- This tube joins a drone's hub to one lift motor. Measure from its inner end.
- The inner socket, 25.4 mm bore, holds the first 36 mm. The outer socket, same bore, holds 290 to 322 mm, where the tube ends. The tube is glued into both, and the glue fills the gap around it.
- Each socket has a 3.3 mm hole on top, 18 mm from the tube's end. The outer socket must sit turned 3° about the tube's axis, clockwise when looking outwards from the hub.
- The motor pushes up with 25 N at 352 mm. It may rise up to 10 mm under that load.
- Two 3.7 mm leads and one of 1.8 mm run through the tube.
- Outdoors, dry, −10 to 40 °C.
- Low price counts for more than stiffness.
- 160 a year.

The sockets leave me the wall and the material. The worst section is the mouth of the inner socket: 25 N × 316 mm = 7.9 N·m. A 25 mm tube with a 1 mm wall has a section modulus of 435 mm³, so it sees 18 MPa, which phenolic laminate carries easily.

Stiffness is the closer call. With a modulus near 7 GPa the motor rises about 7 mm, inside the 10 mm allowed. Carbon would bend far less but costs several times as much, and the brief puts price first.

The tube is stock, sawn to 322 mm. Its 23 mm bore leaves ample room for the leads. A jig drills two 3.1 mm rivet holes through one wall, 18 mm from each end. The outer hole is turned by 3°, so the rivets themselves set the motor's angle and nobody has to measure it at assembly.

The part in FreeCAD (millimetres):

```python
"""Odd arm tube."""

import FreeCAD as App
import Part
from FreeCAD import Vector

CANT = 3
TUBE_D = 25
TUBE_WALL = 1
TUBE_L = 322
RIVET_IN = 18
RIVET_D = 3
cant = CANT

tube = Part.makeCylinder(TUBE_D / 2, TUBE_L)
tube = tube.cut(Part.makeCylinder(TUBE_D / 2 - TUBE_WALL, TUBE_L))
# Lay the tube along +x
tube.rotate(Vector(0, 0, 0), Vector(0, 1, 0), 90)

# Rivet holes through the top wall only, the far one canted about the tube axis
for x, angle in ((RIVET_IN, 0), (TUBE_L - RIVET_IN, cant)):
    hole = Part.makeCylinder(RIVET_D / 2 + 0.05, 4, Vector(x, 0, TUBE_D / 2 - 3))
    hole.rotate(Vector(0, 0, 0), Vector(1, 0, 0), angle)
    tube = tube.cut(hole)

result = tube
Part.show(result)
```
